A robot's forearm rolls on 36 loose steel balls, 6 mm in diameter, that run at radius 37 between two nylon races. The balls go in through a radial hole in the outer race. This part closes the hole afterwards.

Radii count from the bearing's axis:
- The outer race's groove has a section radius of 3.05.
- The hole is 6.4 across, and from radius 46.5 outward it widens to an 8.4 mm square.
- The race ends at radius 49.9; a housing wall at radius 50 then surrounds it.
- The balls must pass the hole smoothly, at up to 90°/s, and the part must take none of their load.
- It has to come out again for service.
- 20 a year, indoors, lightly greased.

If the plug stood a little proud in the groove, every ball would knock on it. Printed parts vary by a few tenths, so I don't try to match the groove. The plug's piece of track has a section radius of 3.45, which lies 0.4 mm behind the race's own. A ball that passes the hole is unloaded for a moment while its neighbours carry on, and the plug only keeps it from leaving.

That hollow end must stay in line with the groove. An oblong head, 10 mm along the groove and 8 mm across it, sits in a recess of the same shape and stops the plug from turning. Its shoulder rests at radius 46.5, so the plug can't move inward. Outward, the housing wall holds it with 0.1 mm of play. No screw or glue is needed, and it lifts out once the race is out of the housing.

An 8 mm square head would also go in a quarter turn wrong. The hollow would then lie across the groove, and its two rims would stand over 0.4 mm proud, in the way of every ball. The housing wall wouldn't surely prevent this, as the square head would then reach only 0.06 mm past radius 50. The oblong head fits only with its hollow in line, and half a turn makes no difference.

The head is too long for the race's 8.4 mm square recess. I therefore ask the race's designer to lengthen the recess to 10.4 mm along the groove, before the race is made; across the groove it stays at 8.4 mm.

The stem is 6.2 mm in the 6.4 hole. Sintered PA12 gives the small curved end without support and is kind to the balls.

CAD program (build123d, mm):

```python
"""Race plug."""

from functools import cache
from build123d import *

SLIP = 0.2  # on the diameter, where a bore locates on a shaft or pilot
SHAFT_END = 0.3
ARM_R = 53
ELBOW_WALL = 3
RACE_Z = 75
RACE_H = 12
BALL_R = 37
BALL_D = 6
PLUG_RELIEF = 0.4
PLUG_HEAD_L = 10  # along the groove; PLUG_HEAD is the width across it
BALL_Z, FILL_D, FILL_AZ, PLUG_HEAD, PLUG_HEAD_R = RACE_Z + RACE_H / 2, BALL_D + 0.4, 90, 8, 46.5
TRACK_R, RACE_R = BALL_D / 2 + 0.05, ARM_R - ELBOW_WALL - SLIP / 2
X, Y, Z = Vector(1, 0, 0), Vector(0, 1, 0), Vector(0, 0, 1)
ADD, CUT, KEEP = Mode.ADD, Mode.SUBTRACT, Mode.INTERSECT


def at(point, way=Z, x=None):
    """A place whose z points along way."""
    return Plane(Vector(point), x or (Y if abs(Vector(way).X) > 0.99 else X), way).location


def radial(az, r, z, sideways=0):
    """A place on a drum, looking outward, with its y upward."""
    return Rot(0, 0, az) * at((r, sideways, z), X)


FILL_HOLE = radial(FILL_AZ, 0, BALL_Z)  # to the side, where the arm's weight loads the race least


def block(x, y, z, mode=ADD, places=(Location(),)):
    """A box between pairs of coordinates."""
    with Locations(*[p * Pos(sum(x) / 2, sum(y) / 2, sum(z) / 2) for p in places]):
        Box(abs(x[1] - x[0]), abs(y[1] - y[0]), abs(z[1] - z[0]), mode=mode)


def disc(r, z0, z1, mode=ADD, places=(Location(),)):
    """A cylinder along the z of each place."""
    with Locations(*[p * Pos(0, 0, (z0 + z1) / 2) for p in places]):
        Cylinder(r, abs(z1 - z0), mode=mode)


def ball_track(relief=0):
    with Locations((0, 0, BALL_Z)):
        Torus(BALL_R, TRACK_R + relief, mode=CUT, rotation=(0, 0, 180))


@cache
def make_race_plug():
    """Its piece of the track is relieved, so that it guides the balls past the hole and never bears on them. Its oblong head fits only with the track in line, and the elbow body's wall traps it."""
    with BuildPart() as plug:
        disc((FILL_D - SLIP) / 2, BALL_R + 2.5, PLUG_HEAD_R, places=[FILL_HOLE])
        chamfer(plug.edges().group_by(Axis.Y)[0], SHAFT_END)
        block((-PLUG_HEAD_L / 2, PLUG_HEAD_L / 2), (-PLUG_HEAD / 2, PLUG_HEAD / 2), (PLUG_HEAD_R, ARM_R), places=[FILL_HOLE])
        disc(RACE_R, RACE_Z, RACE_Z + RACE_H, KEEP)
        ball_track(PLUG_RELIEF)
    return plug.part


result = make_race_plug()
```
